Below the index finger of a toy robot hand, a corner of the palm needs a white cover that hides the gears beyond the edge of a studded deck. Put the datum on a deck stud, 4.8 mm in diameter and 1.7 mm high; a second one is free 8 mm to the right and 8 mm down. The cover should reach 24 mm above the datum. On the left it meets a neighbour's straight edge at x = -14 mm, and below it another at y = -23 mm. The deck ends at x = 12 mm and y = 4 mm, with its corner cut off from (12, -4) to (4, 4). Beyond the deck, a motor comes to within 3.3 mm below the level of the deck's surface. Fingers press the cover on and pull it off, at about 10 N a stud. One goes into each of 30,000 kits a year.

One arched shell does the job of several small plates. The wall is 2 mm, with a rim 1.4 mm wide that reaches 2.9 mm below the outer surface. The arch falls from 7.6 mm above the deck on the inner side to 1.9 mm at the outer edge, so the rim's lowest point is 1.0 mm below the deck's surface and clears the motor by 2.3 mm. The rim dips below that surface only from 3 mm beyond the deck's cut corner.

Two 7 mm bosses grip the studs on four narrow lands each. The upper tip overhangs the nearer stud by about 24 mm, and the studs are 11.3 mm apart, so a press there pulls the far stud with twice the force: about 5 N tips the panel off. It snaps back on.

A pin hole, two dimples and a groove mark the face. The panel is ABS, moulded with the parting along the arch.

The part in CadQuery (millimetres):

```python
"""Index panel. The origin lies on the deck's surface, 13 mm to the right of the datum stud and 23 mm below it; X runs up to the right at 45 degrees.
In the points of INDEX_PANEL, which are not turned, the datum stud is at (52, 320)."""

import math
import cadquery as cq

U = 8.0  # grid pitch
BEAM_W = 7.4
BEAM_T = 7.8
HOLE_D, RECESS_D, RECESS_H = 4.9, 6.0, 0.7
STUD_GRIP = 0.03
STUD_D = 4.8
STUD_H = 1.7
SEAM = 0.1
SOCKET_H = STUD_H + 0.2
LAND_W = 0.8
LEAD_IN = 0.4
DRAFT = 0.7
SLOPE = math.tan(math.radians(DRAFT))


def turned(*side):
    """A solid about Z from the (radius, z) points of its side."""
    return (
        cq.Workplane("XZ")
        .polyline([(0, side[0][1]), *side, (0, side[-1][1])])
        .close()
        .revolve(360, (0, 0, 0), (0, 1, 0))
    )


def side_hole(reach=U / 2):
    """A pin hole along Z whose only recess opens toward +Z, as far as `reach`."""
    land = BEAM_T / 2 - RECESS_H
    return turned(
        (HOLE_D / 2, -U / 2),
        (HOLE_D / 2, land - LEAD_IN / 2),
        (HOLE_D / 2 + LEAD_IN / 2, land),
        (RECESS_D / 2 - SEAM / 2, land),
        (RECESS_D / 2 - SEAM / 2 + (reach - land) * SLOPE, reach),
    )


def socket(*beyond, d=STUD_D, depth=SOCKET_H):
    """What the socket for a stud takes out: it is free all round but for four narrow lands. `beyond` is the (radius, z) side of its core above them."""
    tool = cq.Workplane().circle((d + SEAM) / 2).extrude(depth)
    land = cq.Workplane().rect(U, LAND_W).extrude(depth)
    for angle in (45, -45):
        tool = tool.cut(land.rotate((0, 0, 0), (0, 0, 1), angle))
    tool = tool.union(cq.Workplane().circle((d - STUD_GRIP) / 2).extrude(depth))
    return tool.union(turned((d / 2 - SEAM, depth), *beyond))


PANEL_WALL, PANEL_RIM, ENGRAVE, BOSS_D, DIMPLE_D, GROOVE_W = 2.0, 1.4, 0.5, 7.0, 5.0, 1.0
FAR = 150

# An arched shell. Its points are (across, up) on the face that carries it, its heights are out of that face.
INDEX_PANEL = dict(
    outline=((65, 297), (70, 297), (68, 318), (43, 344), (41, 344), (39, 342), (38, 318), (48, 316)),
    heights=(7.6, 6.6, 1.5),  # of the arch: 0.5 outside one edge, in the middle, 0.5 outside the other edge
    turn=45,  # the way the arch runs
    skirt=2.9,  # depth of the rim
    bosses=((60, 312), (52, 320)),  # each grips a stud
    eyes=((45, 329),),  # pin holes out of the face
    grooves=(((41, 326.5), (41, 332.5)),),  # from one point to another
    dimples=((42, 322), (42.5, 337)),
)
p = INDEX_PANEL


def local(point):
    x, y = point[0] - p["outline"][0][0], point[1] - p["outline"][0][1]
    c, s = math.cos(math.radians(p["turn"])), math.sin(math.radians(p["turn"]))
    return x * c + y * s, y * c - x * s


def arch(drop=0.0):
    xs = [local(point)[0] for point in p["outline"]]
    across = (min(xs) - 0.5, (min(xs) + max(xs)) / 2, max(xs) + 0.5)
    return [(x, h - drop) for x, h in zip(across, p["heights"])]


def height(point, aside=0):
    arc = cq.Edge.makeThreePointArc(*[cq.Vector(x, h, 0) for x, h in arch()])
    center = arc.arcCenter()
    return center.y + math.sqrt(arc.radius() ** 2 - (local(point)[0] + aside - center.x) ** 2)


def seat(point):
    """The flat top of an eye."""
    return round(max(height(point, aside) for aside in (-3, 0, 3)) + 0.3, 1)


def under(drop):
    """All that lies more than `drop` under the outer surface."""
    a, middle, b = arch(drop)
    return (
        cq.Workplane("XZ")
        .moveTo(*a)
        .threePointArc(middle, b)
        .lineTo(FAR * 2, b[1])
        .lineTo(FAR * 2, -FAR)
        .lineTo(-FAR * 2, -FAR)
        .lineTo(-FAR * 2, a[1])
        .close()
        .extrude(FAR * 2, both=True)
    )


def prism(inset):
    """The outline, drawn in by `inset`."""
    low, high = min(p["heights"]) - p["skirt"] - 1, max(p["heights"]) + 3
    return (
        cq.Workplane("XY", origin=(0, 0, low))
        .polyline([local(point) for point in p["outline"]])
        .close()
        .offset2D(-inset - SEAM, "intersection")
        .extrude(high - low)
    )


within, hollow = under(PANEL_WALL / 2), under(PANEL_WALL)

part = prism(0).intersect(under(0))
part = part.cut(prism(PANEL_RIM).intersect(hollow))
part = part.cut(under(p["skirt"]))

for point in p["bosses"]:
    at, top = (*local(point), 0), height(point) + 3
    boss = turned((BOSS_D / 2 - 0.15, 0), (BOSS_D / 2 - 0.15 + top * SLOPE, top))
    part = part.union(boss.translate(at).intersect(within))
    core = socket((STUD_D / 2 - SEAM - top * SLOPE, top))
    part = part.cut(core.translate(at).intersect(hollow))

for point in p["eyes"]:
    x, y = local(point)
    eye = turned((BEAM_W / 2 + 0.4, -7), (BEAM_W / 2 + 0.2, 0))
    part = part.union(eye.translate((x, y, seat(point))).cut(within))
    part = part.cut(side_hole().translate((x, y, seat(point) - U / 2 + SEAM)))

marks = cq.Workplane("XY", origin=(0, 0, -FAR))
for a, b in p["grooves"]:
    (ax, ay), (bx, by) = local(a), local(b)
    marks = marks.pushPoints([((ax + bx) / 2, (ay + by) / 2)]).slot2D(
        math.hypot(bx - ax, by - ay) + GROOVE_W, GROOVE_W, math.degrees(math.atan2(by - ay, bx - ax))
    )
marks = marks.pushPoints([local(point) for point in p["dimples"]]).circle(DIMPLE_D / 2)
part = part.cut(marks.extrude(2 * FAR).cut(under(ENGRAVE)))

result = part
```
